- Stops a rocking axle's pivot pin from creeping out of its support.
- Datum: the pin's axis where it leaves the support's flat, vertical rear face.
- The pin is Ø19.94. Its groove has a Ø13.94 floor and runs from 0.3 mm inside that face to 4.3 mm outside it.
- The support has two M6 threads, 18 mm either side of the axis and 22 mm above it.
- Only friction from the bushes moves the pin endways: allow 0.5 kN.
- It must come off from behind, with the pin in place, using a hex key.
- Indoor dust and damp; 100 needed yearly.

A flat plate in the groove is enough, because the load is only friction. It is laser-cut from 4 mm S235 and zinc plated. In the 4.6 mm groove that leaves 0.3 mm on either side, so the pin is held without being clamped.

The slot is 14.4 mm wide, 0.23 mm clear of the groove's floor on each side. It is open at the bottom and round at the top, so the plate drops over the pin from above and its own weight keeps it there. The round top alone covers about 75 mm² of the groove's shoulder; 0.5 kN presses on that with 7 MPa.

Two M6 clearance holes meet the support's threads above the pin. The outline is 58 × 41 mm with 4 mm corners.

The model, in build123d:

```python
"""Pin keeper. The brief's datum lies at x = 235, y = 0, z = 280; x points to the rear and z up."""

import math
from build123d import *

REAR_WALL_X = (223, 235)
ROCKER_Z = 280
PIN_D = 20
KEEPER_T = 4
CLEARANCE = {3: 3.4, 4: 4.5, 5: 5.5, 6: 6.6, 8: 9, 12: 13.5}
CUT = Mode.SUBTRACT
WAYS = {"+x": (1, 0, 0), "-x": (-1, 0, 0), "+y": (0, 1, 0), "-y": (0, -1, 0), "+z": (0, 0, 1), "-z": (0, 0, -1)}


def both(half):
    return (-half, half)


def around(centre, size):
    return (centre - size / 2, centre + size / 2)


def grid(first, second):
    return [(a, b) for a in first for b in second]


def face_of(edges):
    face = Face(Wire(edges))
    return face if face.normal_at().Z > 0 else -face


def outline(points):
    """A polygon; a third number rounds that corner."""
    corners, ends, edges = [Vector(*p[:2]) for p in points], [], []
    for k, corner in enumerate(corners):
        r = points[k][2] if len(points[k]) > 2 else 0
        back, on = (corners[k - 1] - corner).normalized(), (corners[(k + 1) % len(corners)] - corner).normalized()
        half = math.radians(back.get_angle(on)) / 2
        leg = r / math.tan(half) if r else 0
        ends.append((corner + back * leg, r and corner + (back + on).normalized() * (r / math.sin(half) - r), corner + on * leg))
    for k, (start, crown, end) in enumerate(ends):
        if (start - ends[k - 1][2]).length > 1e-6:
            edges.append(Edge.make_line(ends[k - 1][2], start))
        if crown:
            edges.append(Edge.make_three_point_arc(start, crown, end))
    return face_of(edges)


def rect(first, second, r=0):
    (a0, a1), (b0, b1) = sorted(first), sorted(second)
    return outline([(a0, b0, r), (a1, b0, r), (a1, b1, r), (a0, b1, r)])


HANGING = (Align.CENTER, Align.CENTER, Align.MAX)


def pad(axis, span, *sketches, mode=Mode.ADD):
    """Extrudes sketches over a span along an axis."""
    start, end = sorted(span)
    plane = {"x": Plane.YZ.offset(start), "y": Plane.XZ.offset(-start), "z": Plane.XY.offset(start)}[axis]
    extrude([plane * sketch for sketch in sketches], amount=end - start, dir=WAYS["+" + axis], mode=mode)


def pocket(axis, span, *sketches):
    pad(axis, span, *sketches, mode=CUT)


def spots(way, level, points):
    """Places on a face that looks along way; each one's z points out of the face."""
    k = "xyz".index(way[1])
    return [Location(Plane((*p[:k], level, *p[k:]), WAYS["+y" if k == 0 else "+x"], WAYS[way])) for p in points]


def drill(places, d, depth):
    with Locations(*places):
        Cylinder(d / 2, depth, align=HANGING, mode=CUT)


def clearance(places, m, depth):
    drill(places, CLEARANCE[m], depth)


KEEPER_SCREWS = grid(both(18), [ROCKER_Z + 22])

x = (REAR_WALL_X[1], REAR_WALL_X[1] + KEEPER_T)
with BuildPart() as part:
    pad("x", x, rect(both(29), (ROCKER_Z - 8, ROCKER_Z + 33), 4))
    pocket("x", x, rect(around(0, PIN_D - 5.6), (ROCKER_Z - 30, ROCKER_Z + PIN_D / 2 - 2.8), PIN_D / 2 - 2.8))
    clearance(spots("+x", x[1], KEEPER_SCREWS), 6, KEEPER_T)

result = part.part
```
